A heavy torsion spring opens a subsea tool's jaws, and this part carries it on the hinge axis. Its datum is the face of an aluminium hub plate, where eight M6 screws on a 60 mm circle come through and a 15.4 mm steel pin sticks out by 22 mm. The spring is 57.5 mm inside and lies between 19 and 115 mm from that face. Its far end pulls on an aluminium collar, 22 mm thick with a 50.3 mm bore, that starts at 128 mm. The collar must turn freely while the spring is wound. An 8 mm sprung pin has to catch it 45° before the end and at the end, and then an M8 cross bolt locks it against 45 N·m. There is 180 mm of length. Sea water; four a year.

Acetal suits a part that steel and aluminium slide on under water, and it keeps spring and hub electrically apart. It is turned from rod; the holes follow in a jig.

A 74 mm flange, 16 thick, is tapped M6 through for the eight screws. At 45 N·m each carries 45,000 / (8 × 30) = 190 N, little enough for threads in plastic. The body is 53 mm in diameter, 4.5 under the spring's bore. At 128 mm it steps down to 50 mm, so a shoulder stops the collar on one side and a 50 mm circlip in a 47 mm groove on the other.

A through hole of 8.5 mm takes the cross bolt. Two more holes in one wall, 45° apart, are the sprung pin's catches. The bolt bears on 7.5 mm of wall at each side: 45,000 / (2 × 21) / (8 × 7.5) = 18 MPa.

A 35 mm bore saves weight. It stops 24 mm short of the hub face, where a 15.5 mm hole receives the steel pin.

The model, in build123d:

```python
"""Spring arbor."""

import math
from collections import namedtuple
from build123d import *

PITCH = {3: 0.5, 4: 0.7, 5: 0.8, 6: 1.0, 8: 1.25, 10: 1.5}
HUB_Y = 204
HUB_T = 12
HUB_PCD = 60
HUB_SCREWS = 8
CENTRE_SEAT_D = 15.5
ARBOR_D, ARBOR_L, ARBOR_FLANGE_D, ARBOR_FLANGE_T, ARBOR_BORE, ARBOR_SEAT_L = 53, 158, 74, 16, 35, 24
WINDER_Y = 338
WINDER_T = 22
WINDER_SEAT_D = 50
WINDER_PLAY = 0.3
WINDER_BOLT_HOLE = 8.5
CIRCLIP_GROOVE = 47
CIRCLIP_GROOVE_W = 2.15
PAWL_PIN = 8
PAWL_CATCHES = (0, -45)  # it drops into the bolt's hole first
UP = (Align.CENTER, Align.CENTER, Align.MIN)
Bore = namedtuple("Bore", "at along d depth kind blind pitch", defaults=("drill", False, None))


def at(origin, z=(0, 0, 1), x=None):
    return Plane(origin, x_dir=x, z_dir=z).location


def polar(r, degrees):
    return r * math.cos(math.radians(degrees)), r * math.sin(math.radians(degrees))


def ring_of(pcd, count, start=0):
    return [polar(pcd / 2, start + 360 * k / count) for k in range(count)]


def drill(bores):
    """Cuts holes into the part that is being built."""
    for b in bores:
        with Locations(at(b.at, b.along)):
            Cylinder(b.d / 2, b.depth, align=UP, mode=Mode.SUBTRACT)
            if b.kind == "tap" and b.blind:
                pitch = b.pitch or PITCH[b.d]
                Cylinder((b.d - pitch) / 2, b.depth + 3 * pitch, align=UP, mode=Mode.SUBTRACT)


def turned(*outline):
    """Revolves an outline of (diameter, z) into the part that is being built."""
    with BuildSketch(Plane.XZ) as section:
        Polygon(*[(d / 2, z) for d, z in outline], align=None)
    revolve(section.sketch, Axis.Z)


HUB_SCREWS_AT = ring_of(HUB_PCD, HUB_SCREWS, 22.5)
ARBOR_Y = HUB_Y + HUB_T / 2
ARBOR_SHOULDER = WINDER_Y - ARBOR_Y
ARBOR_GROOVE = ARBOR_SHOULDER + WINDER_T + WINDER_PLAY
ARBOR_SEAT = Bore((0, 0, 0), (0, 0, 1), CENTRE_SEAT_D, ARBOR_SEAT_L, "ream")
ARBOR_BORES = [Bore((x, y, 0), (0, 0, 1), 6, ARBOR_FLANGE_T, "tap") for x, y in HUB_SCREWS_AT]
ARBOR_CROSS_BORES = [
    Bore((*polar(WINDER_SEAT_D / 2, a), ARBOR_SHOULDER + WINDER_T / 2), (*polar(-1, a), 0), WINDER_BOLT_HOLE, deep)
    for a, deep in ((-90, WINDER_SEAT_D), *[(a, PAWL_PIN + 1) for a in PAWL_CATCHES])]

seat, groove_end = WINDER_SEAT_D, ARBOR_GROOVE + CIRCLIP_GROOVE_W
with BuildPart() as arbor:
    turned((0, 0), (ARBOR_FLANGE_D, 0), (ARBOR_FLANGE_D, ARBOR_FLANGE_T), (ARBOR_D, ARBOR_FLANGE_T), (ARBOR_D, ARBOR_SHOULDER), (seat, ARBOR_SHOULDER),
           (seat, ARBOR_GROOVE), (CIRCLIP_GROOVE, ARBOR_GROOVE), (CIRCLIP_GROOVE, groove_end), (seat, groove_end), (seat, ARBOR_L - 1), (seat - 2, ARBOR_L),
           (ARBOR_BORE, ARBOR_L), (ARBOR_BORE, ARBOR_SEAT_L), (0, ARBOR_SEAT_L))
    drill(ARBOR_BORES + ARBOR_CROSS_BORES + [ARBOR_SEAT])

result = arbor.part
```
